A breaker's contacts are held closed by a toggle, and we need the upper link of it. Two work side by side, one on each face of a 1.5 mm thick cradle plate; 400,000 a year.

Take the top rivet as datum, with the breaker ON. The rivet's end is 2.5 mm in diameter and is set over the link. The 3 mm knee pin, which must turn freely, lies 3.4 mm toward the supply end and 19 mm toward the panel. The cradle turns on a steel hub of 4.3 mm diameter, centred 12.1 mm toward the supply end and 4.3 mm toward the panel.

In this position the toggle is 2° short of straight, and the springs push the knee on toward straight. The link has to stop it there, against the hub. At the knee each link takes (2 × 76 N from the springs + 75 N from the contacts) / 2 = 114 N.

Across the breaker there is room from 0.75 to 2.0 mm off the middle plane. Pins are greased.

The link carries thrust between two pins and also stops the toggle. A flat plate does both, so it is blanked with its holes from C45 strip and zinc plated.

A third lobe, of 2 mm radius, reaches out to the hub and touches it exactly at ON. Without it the springs would carry the knee through the straight line. Putting the stop on the link saves a separate pin. The outline wraps the two eyes and the lobe in one triangle, so there is no thin arm to bend when the toggle snaps home.

The strip is 1 mm thick, which leaves 0.25 mm of side play in all in a space of 1.25 mm. Eyes of 5.6 mm diameter leave 1.25 mm of steel on each side of the knee hole. There 114 N over 2.5 mm² gives 46 MPa, low for this steel.

The knee hole is 3.1 mm, free to turn. The rivet hole is 2.6 mm, just enough for the 2.5 mm end to enter before it is set.

The model, in FreeCAD:

```python
"""Upper link."""

import FreeCAD as App
import Part
from FreeCAD import Vector
from math import asin, atan2, cos, degrees, radians, sin

KNEE = Vector(0, 0.1, 29.5)  # the toggle stands just short of straight, held there by the main springs
CRADLE = Vector(0, 8.8, 44.2)
TOP = CRADLE + Vector(0, -12.1, 4.3)
HOLE = 3.1
TAIL_D = 2.5
LINK_T = 1
HUB_D = 4.3
LINK_R = 2.8


def polar(radius, angle):
    return Vector(0, radius * cos(radians(angle)), radius * sin(radians(angle)))


def heading(way):
    return degrees(atan2(way.z, way.y))


def flat(shape, t, *holes):
    """A flat blank about its middle plane, with (centre, diameter) of each hole."""
    piece = shape.translated(Vector(-t / 2, 0, 0)).extrude(Vector(t, 0, 0))
    for centre, d in holes:
        piece = piece.cut(Part.makeCylinder(d / 2, 2 * t, centre - Vector(t, 0, 0), Vector(1, 0, 0)))
    return piece


def hull(*discs):
    """The outline around discs (centre, radius), given counterclockwise."""
    following = discs[1:] + discs[:1]
    normals = []
    for (a, ra), (b, rb) in zip(discs, following):
        normals.append(polar(1, heading(b - a) - 90 + degrees(asin((ra - rb) / (b - a).Length))))

    edges = []
    for i, ((a, ra), (b, rb)) in enumerate(zip(discs, following)):
        before, after = normals[i - 1], normals[i]
        middle = (before + after).normalize()
        edges.append(Part.Arc(a + before * ra, a + middle * ra, a + after * ra).toShape())
        edges.append(Part.LineSegment(a + after * ra, b + after * rb).toShape())
    return Part.Face(Part.Wire(edges))


lobe = CRADLE - TOP + polar(HUB_D / 2 + 2, 215)

result = flat(
    hull((Vector(), LINK_R), (KNEE - TOP, LINK_R), (lobe, 2)),
    LINK_T,
    (Vector(), TAIL_D + 0.1),
    (KNEE - TOP, HOLE),
)
Part.show(result)
```
